Each of 20,000 small quadcopters a year needs its serial number where a phone or an eye can read it without taking anything apart. The only clear flat place is the top of a 7 mm square chip, 1.0 mm above the circuit board, which may reach 85 °C. A leg of the cover passes close beside the chip, its underside 0.7 mm higher than the chip's top.

The mark must stay flat and legible on a warm chip, so it is white self-adhesive PET film, cut on a steel-rule die. Film 0.1 mm thick slips under the cover's leg with 0.6 mm left.

It is 10 mm square, because a 7 mm label would leave little room for a code with a readable number beside it. The price is that more than half of its 99 mm² hangs free past the chip's 49 mm², so the film has to be stiff enough to hold itself out. The corners are rounded at 1 mm, since sharp ones lift and catch first.

CAD program (FreeCAD, mm):

```python
"""Serial label."""

import FreeCAD as App
import Part
from FreeCAD import Vector

LABEL = 10
LABEL_T = 0.1
LABEL_R = 1

label = Part.makeBox(LABEL, LABEL, LABEL_T, Vector(-LABEL / 2, -LABEL / 2, 0))
corners = [e for e in label.Edges
           if abs(e.Vertexes[0].Z - e.Vertexes[-1].Z) > LABEL_T / 2]
label = label.makeFillet(LABEL_R, corners)

result = label
Part.show(result)
```
